The fixed half of a split tube furnace needs a front wall with its outer face 240 mm from the bore's axis, reaching from the control column to the door. With x from the parting plane, y from the bore's axis and z from mid-height, it meets the column at x = 205, where M6 screws come from inside the column through 8 mm holes at y = 224, z = ±100 and ±300; the roof and floor at z = ±360; an air-gap strip that ends at y = 211; two latches, each on two M3 screws at x = 18, z = ±204 and ±212; and an 8 mm switch plunger along x at y = 225, z = -70. The halves' fibre faces must touch at x = 0 before any steel does, the inside can't be reached after lining, and about 270 N passes down the wall to a post; 60 a year, at most 70 °C.

Column, door switch and air-gap strip all meet this wall along its two upright edges. It is therefore a channel: 2 mm DC01 sheet, laser-cut and folded twice, 720 mm high, with a 28 mm flange at each edge. The flanges also stiffen the sheet, which is welded to roof and floor and powder coated.

The door-side flange stands at x = 1, so the fibre meets first. It ends at y = 212, 1 mm from the strip, and has a 10 mm hole that leaves 1 mm round the plunger.

The other flange lies flat on the column. Nobody can hold a nut inside the lined chamber, so its four 8.7 mm holes take M6 clinch nuts, and the screws are driven from the column.

The latch screws are only M3. Their threads are tapped straight into the sheet, where 2 mm gives four turns.

CAD program (FreeCAD, mm):

```python
"""Chamber front wall."""

import FreeCAD as App
import Part
from FreeCAD import Vector

DEPTH = 480
HALF = DEPTH / 2
SHELL_W = 205
CHAMBER_H = 720
SHEET = 2
BEND_R = 2
CLINCH_HOLE = {4: 5.4, 5: 6.4, 6: 8.7}
X, Y, Z = Vector(1, 0, 0), Vector(0, 1, 0), Vector(0, 0, 1)
BOTH = (-1, 1)
END = CHAMBER_H / 2
SEAM, RIM = 1, 28  # the shell stands back from the fibre's face; width of its flanges
COLUMN_BOLTS = [(s * (HALF - 16), z) for s in BOTH for z in (-300, -100, 100, 300)]  # y, z
SWITCH_Y = HALF - 15
SWITCH_Z = -70
LATCH_Z = 208
LATCH_SCREWS = [(-18, -4), (-18, 4)]


def drill(shape, starts, way, d, depth):
    return shape.cut([Part.makeCylinder(d / 2, depth, Vector(*start), way) for start in starts])


def folded(path, t, r, start, end):
    """Sheet that lies to the left of the path, bent to the inside radius r, from start to end along Z."""
    points = [Vector(x, y, start) for x, y in path]
    lefts = [Z.cross(b - a).normalize() for a, b in zip(points, points[1:])]
    pairs = list(zip(lefts[:1] + lefts, lefts + lefts[-1:]))
    others = [p + (a + b) * (t / (1 + a.dot(b))) for p, (a, b) in zip(points, pairs)]
    section = Part.Face(Part.makePolygon(points + others[::-1] + points[:1]))
    sheet = section.extrude(Z * (end - start))
    for p, q, (a, b) in list(zip(points, others, pairs))[1:-1]:
        inner, outer = (q, p) if a.cross(b).z > 0 else (p, q)
        for corner, radius in ((inner, r), (outer, r + t)):
            middle = corner + Z * ((end - start) / 2)
            edges = [e for e in sheet.Edges if e.CenterOfMass.distanceToPoint(middle) < 0.001]
            sheet = sheet.makeFillet(radius, edges)
    return sheet


def wall(side):
    """A shell's front or rear wall on the side -1 or 1, flanged at the parting face and at the back."""
    path = [(SEAM, side * (HALF - RIM)), (SEAM, side * HALF), (SHELL_W, side * HALF), (SHELL_W, side * (HALF - RIM))]
    return folded(path[::-side], SHEET, BEND_R, -END, END)


def wall_holes(shape, side, places, d):
    return drill(shape, [(x, side * HALF, z) for x, z in places], Y * -side, d, SHEET)


def fixed_wall(side):
    shape = wall(side)
    shape = drill(shape, [(SHELL_W, y, z) for y, z in COLUMN_BOLTS if y * side > 0], X * -1, CLINCH_HOLE[6], SHEET)
    return drill(shape, [(SEAM, side * SWITCH_Y, SWITCH_Z)], X, 10, SHEET)


p = fixed_wall(1)
p = wall_holes(p, 1, [(-x, s * LATCH_Z + z) for x, z in LATCH_SCREWS for s in BOTH], 3)

result = p
Part.show(result)
```
